On a wind-up drummer, a small cymbal stands above a drum and rocks when it is struck. This part holds the cymbal up. Heights are from the drum's outer wall, along the part's axis.

- Drum wall: 0.25 mm sheet with a 2.4 mm hole, curved to 11.5 mm inside radius. The part is put in from inside the drum, which is 23 mm across.
- A brass collar, bore 2.2 mm, sits on the wall from 0 to 1.2 mm and must stay fixed.
- A light coil spring, 2.6 mm inside, stands on the collar.
- The cymbal has a 2.3 mm hole. Its top is at 9.55 mm, and it must slide and rock.
- A brass knob, bore 2.0 mm, sits from 9.55 to 12.85 mm and must stay fixed.
- A 5 N sideways push at the top must not bend the part.
- Indoors. 50,000 a year.

Everything but the drum wall threads on from above, so the part needs a head inside the drum and steps that get smaller upward. That is a cold-headed pin, made from C10C wire without chips.

The head is 3.6 mm across and 0.7 mm thick, 0.6 mm larger than the hole all round. Its edge bears on the curved wall, and the collar clamps from outside. The shank is 2.22 mm up to the collar's top, then 2.02 mm to the end. The collar therefore slides freely down to its seat, and both brass pieces end 0.02 mm tight on a knurl.

The thinner length leaves the cymbal 0.28 mm of play to rock. A 5 N push at the top gives 5 × 11.65 / 0.81 = 72 MPa just above the collar. The pin is 13.9 mm long, so it can be turned into place inside the drum.

The model, in CadQuery:

```python
"""Post, with its head down. z = 0 is on the drum's axis, 11.75 mm below the drum's outer wall."""

from math import sqrt
import cadquery as cq

TIN = 0.25
LEAD_IN = 0.2
DRUM_D = 23.5
COLLAR_BORE, KNOB_BORE, POST_PRESS = 2.2, 2.0, 0.02  # reamed, and the post is knurled under both
POST_HEAD_D = 3.6
POST_HEAD_H = 0.7
CYMBAL_UP = 21.3
KNOB_H = 3.3
POST_COLLAR_H = 1.2


def stepped(*steps):
    """Profile of a shaft from steps (diameter, from, to), with lead-in chamfers at both ends."""
    points = [(d / 2, z) for d, *ends in steps for z in ends]
    (r0, z0), (r1, z1) = points[0], points[-1]
    return [(0, z0), (r0 - LEAD_IN, z0), (r0, z0 + LEAD_IN), *points[1:-1], (r1, z1 - LEAD_IN), (r1 - LEAD_IN, z1), (0, z1)]


POST_FOOT = sqrt((DRUM_D / 2 - TIN) ** 2 - POST_HEAD_D**2 / 4)
POST_TOP = CYMBAL_UP + KNOB_H
CUSHION_FOOT = DRUM_D / 2 + POST_COLLAR_H

profile = stepped(
    (POST_HEAD_D, POST_FOOT - POST_HEAD_H, POST_FOOT),
    (COLLAR_BORE + POST_PRESS, POST_FOOT, CUSHION_FOOT),
    (KNOB_BORE + POST_PRESS, CUSHION_FOOT, POST_TOP),
)

result = cq.Workplane("XZ").polyline(profile).close().revolve(360, (0, 0), (0, 1))
```
